The cables of a welding robot rise through the middle of its base joint, and this part keeps them apart from the turning, greased reducer. Levels count upward from the reducer's seat on the base, along the joint's vertical axis.

- Base: a 65 H7 bore from 0 down to -20 holds the part still.
- Reducer: a 68 bore surrounds the part from 0 to +89. Up to +63 it stands still; above that it is a hollow shaft that turns at about 1000 rpm.
- Seal: a rubber shaft seal for a 65 mm shaft, at +117 to +127, turns with the robot at up to 27 rpm and keeps the grease in.
- Above the seal: a turning cap with a 68 bore. The underside of its cable plate is at +158.
- Cables: they need a 52 mm clear way inside rubber grommets with a 2 mm wall and a 4 mm flange, one in each mouth.

There is no room for screws. We need 300 a year.

The seal and the base bore both ask for 65 mm outside, but not for the same fit. The press fit's 65.09 mm is 0.09 mm over the 65 h11 that the seal asks for, so one plain diameter would not suit both. The outside is 65.09 mm up to +115, and 65 h11 from there to +130. I turn it from C45 tube: a seal lip needs a hard, smooth surface, which aluminium would not keep. The rubbing speed is low, 0.09 m/s at 27 rpm.

Turning alone does not make C45 fit for the seal. Plain C45 has about 200 HB, where a lip wants at least 45 HRC, and turning leaves a fine spiral that can carry grease past the lip. So the outside from +115 up is induction-hardened to at least 45 HRC, and the seal's track, from +115 to +130, is then plunge-ground to 65 h11 and Ra 0.2 to 0.8 µm. Both are done before the tube is pressed in.

A press fit holds it without screws. The outside is 65.09 mm in the 65 H7 bore, over 20 mm of length. The gap to the reducer's shaft is then (68 - 65.09)/2 = 1.45 mm all round.

The 52 mm cable way and two 2 mm grommet walls give a 56 mm bore, which leaves a 4.5 mm wall, stiff enough to press in and turn true.

The tube is 155 mm long. It ends 8 mm past the seal: 3 mm more of the ground track, then a 5 mm taper. So the lip never runs near the edge, and the top grommet stays well below the cable plate. The bore has 1 mm chamfers at both ends, and the outside has one at the bottom, which starts the press fit. At the top a 1 mm chamfer would be too small to lead the lip on: it would narrow the end to 63 mm, and a seal for a 65 mm shaft wants about 61 mm. The lip could then catch on the edge as the robot's turning part is lowered on. So the outside tapers over the top 5 mm, down to 61 mm, with its edges rounded off.

The model, in FreeCAD:

```python
"""J1 cable tube. Levels here count from the underside of the base, 113 mm below the reducer's seat: the tube's 93 to 248 are the brief's -20 to +135."""

import math
import FreeCAD as App
import Part
from FreeCAD import Vector


def rounded(points):
    """A face through corners (u, v) or (u, v, radius)."""
    corners, turns = [Vector(p[0], 0, p[1]) for p in points], []
    for k, p in enumerate(points):
        here = corners[k]
        if len(p) == 2:
            turns.append([here])
            continue
        a = (corners[k - 1] - here).normalize()
        b = (corners[(k + 1) % len(points)] - here).normalize()
        r, half = p[2], a.getAngle(b) / 2
        middle = (a + b).normalize()
        turns.append([here + a * (r / math.tan(half)), here + middle * (r / math.sin(half) - r), here + b * (r / math.tan(half))])
    edges = []
    for turn, following in zip(turns, turns[1:] + turns[:1]):
        if len(turn) == 3:
            edges.append(Part.Arc(*turn).toShape())
        edges.append(Part.makeLine(turn[-1], following[0]))
    return Part.Face(Part.Wire(edges))


J1_TUBE_D = 65
CHAMBER_TOP = 228
HOOD_FOOT = CHAMBER_TOP + 12

J1_TUBE_SPAN, J1_TUBE_BORE = (93, HOOD_FOOT + 8), 56
J1_TRACK, J1_TAPER_D = (CHAMBER_TOP, J1_TUBE_SPAN[1] - 5), 61  # the seal's track, hardened and plunge-ground, and the small end of the taper above it

c = 1
bottom, top = J1_TUBE_SPAN
seat_r, track_r, bore_r = (J1_TUBE_D + 0.09) / 2, J1_TUBE_D / 2, J1_TUBE_BORE / 2  # u6, then h11
profile = [
    (seat_r - c, bottom),
    (seat_r, bottom + c),
    (seat_r, J1_TRACK[0]),
    (track_r, J1_TRACK[0]),
    (track_r, J1_TRACK[1], 2),
    (J1_TAPER_D / 2, top, 0.5),  # the taper takes the place of the outside's upper chamfer
    (bore_r + c, top),
    (bore_r, top - c),
    (bore_r, bottom + c),
    (bore_r + c, bottom),
]

result = rounded(profile).revolve(Vector(0, 0, 0), Vector(0, 0, 1), 360)
Part.show(result)
```
